At the front of a gripper, a 28 mm slot runs between the two cheeks of the housing. This part bridges it in the middle and keeps fingers and loose objects away from the crossbar moving behind. Customers may take it off and mount their own workpiece support there.

Origin at the centre of the front face, x across:
- The flat front face is 66 mm high.
- M8 threads in the cheeks at (±19, ±24), 16 mm deep.
- The crossbar's screw head comes within 0.9 mm of the front face.
- The jaws' inner sides come to 30.4 mm from the centre at their closest, up to 7 mm ahead of the face.
- The workpiece lies ahead, so no screw head may stand out.
- Dry workshop; 300 a year.

A flat plate with a plain back is enough, since the crossbar's screw stays 0.9 mm behind the face. It is 58 mm wide, which leaves the jaws 1.4 mm a side at their closest, and 66 mm high, like the flat it sits on.

To keep the front flush, the four M8 screws are countersunk. Their seats are 16.4 mm wide and about 4 mm deep, so a thickness of 7 mm leaves 3 mm of straight hole under each head. The height is tight: only 0.4 mm remains between the seats and the chamfer of the upper and lower edges.

The corners are clipped by 5 mm and the front edges chamfered 0.4 mm. C45 flat bar needs no heat treatment for this duty. The plate is milled in two set-ups, tumbled and blackened against rust in a dry shop.

The part in CadQuery (millimetres):

```python
"""Centre plate."""

import cadquery as cq

MOUTH = 0.4
PLATE_W, PLATE_H, PLATE_T, PLATE_CLIP = 58, 66, 7, 5
PLATE_PITCH_X, PLATE_PITCH_Y, PLATE_HOLE = 38, 48, 8.5
PLATE_THREAD = (8, 16, 20)
COUNTERSINK_PLAY = 0.4
SIDES = (1, -1)
PLATE_SCREWS = [(s * PLATE_PITCH_X / 2, k * PLATE_PITCH_Y / 2) for s in SIDES for k in (s, -s)]


def countersunk(places, d, through):
    """The seat of a DIN 7991 screw, whose head is 2 d across."""
    return places.cskHole(through, 2 * d + COUNTERSINK_PLAY, 90)


plate = (
    cq.Workplane("XY")
    .rect(PLATE_W, PLATE_H)
    .extrude(PLATE_T)
    .edges("|Z")
    .chamfer(PLATE_CLIP)
    .faces(">Z")
    .edges()
    .chamfer(MOUTH)
)
plate = countersunk(
    plate.faces(">Z").workplane(origin=(0, 0, PLATE_T)).pushPoints(PLATE_SCREWS),
    PLATE_THREAD[0],
    PLATE_HOLE,
)

result = plate
```
